Soft rings do the scrubbing on a pool robot's turning brush. They wear, and the owner must be able to change one by hand while the brush stays in the robot.

- Seat: a 44 mm tube with keys 3.4 mm wide and 1.5 mm high at 90, 180 and 270 degrees. At 0 degrees it has a window, 5.2 mm round the tube and 13 mm along it. The tube's inner face lies at radius 18.6 mm near the tube's middle to 19.4 mm at its ends. Behind the windows a foam float leaves room down to 15.9 mm from the axis.
- Six rings sit side by side at 21.5 mm pitch.
- The brush's axis runs 42.8 mm above the floor, which the ring must sweep. A fixed wall stands 45 mm from the axis.
- 79 rpm, either way, with about 0.03 N m on each ring.
- Chlorinated or salted water, tile, concrete and liner.
- 600,000 a year, spares not counted.

To go on without taking the brush out, the ring is split by a 1 mm slit and wraps round the tube. Each end has an inward hook, 2 mm thick and 12 mm wide. The pair measures 5 mm across and slips into the 5.2 mm window; its barbs, 6.4 mm across, catch behind the wall. On the four inner rings the wall beside the window is up to 3.4 mm thick, so the barbs' shoulders lie 18 mm from the axis, which puts them 3.6 mm below the band's bore. At 18.7 mm they would lie only 2.9 mm below it and fall up to 0.5 mm short. The hooks' ends are at 16.2 mm, clear of the foam. Three grooves take the keys, so the hooks don't carry the drive alone.

TPE stretches open for fitting and grips wet tile. The band is 4.7 mm thick. Eighteen leaning tabs at 18 degree pitch taper from 2.4 mm at the root to about 1 mm at the tip. They reach 43.5 mm, so they bend 0.7 mm on the floor and still clear the wall by 1.5 mm. Two places beside the slit stay without tabs, leaving a smooth band there.

The ring is injection moulded and parted in its middle plane. The tabs are 0.4 mm short of each face, so neighbouring rows don't rub.

The part in build123d (millimetres):

```python
"""Brush ring. One row of tabs, slit along its smooth band. It wraps round the core, and the barbs at its ends go into a window there; a worn ring is peeled off in place."""

from build123d import *

SUB = Mode.SUBTRACT
UP = (0, 0, 1)
SIDES = (-1, 1)  # of the slit: -y, +y
brush_r = 43.5
sleeve_r = 26.5
core_r = 22
ring_w = 21.5
fin_count = 20
first_fin = 20
brush_keys = (90, 180, 270)
ring_slit = 1
ring_tab = (2, 12, 18)  # the hooks' thickness and width, and how far from the axis their barbs' shoulders lie: behind the core's wall


def outline(points, plane=Plane.XY, rounds=()):
    """rounds: (number of a corner, its radius)"""
    face = Face(Wire.make_polygon(points))
    for k, r in rounds:
        face = face.fillet_2d(r, [face.vertices().sort_by_distance((*points[k], 0))[0]])
    return plane * face


(t, w, barb), slit, pitch = ring_tab, ring_slit / 2, 360 / fin_count
with BuildPart() as ring:
    with BuildSketch():
        Circle(sleeve_r)
        Circle(core_r - 0.2, mode=SUB)
        with PolarLocations(core_r, len(brush_keys), brush_keys[0], 270):
            Rectangle(3.4, 3.6, mode=SUB)
        with Locations((core_r, 0)):
            Rectangle(12, ring_slit, mode=SUB)
    extrude(amount=ring_w)
    with BuildSketch(Plane.XY.offset(0.4)):
        with PolarLocations(0, fin_count - 2, first_fin, 360 - 2 * pitch):  # two are left out for the smooth band
            Polygon((sleeve_r - 1, -1.2), (brush_r - 0.3, -3.6), (brush_r - 0.1, -2.6), (sleeve_r - 1, 1.2), align=None)
    extrude(amount=ring_w - 0.8)
    hook = [(core_r, slit), (core_r, slit + t), (barb, slit + t), (barb, slit + t + 0.7), (barb - 1.8, slit + t - 0.6), (barb - 1.8, slit)]
    for s in SIDES:
        extrude(outline([(x, s * y) for x, y in hook], Plane.XY.offset((ring_w - w) / 2)), w, dir=UP)

result = ring.part
```
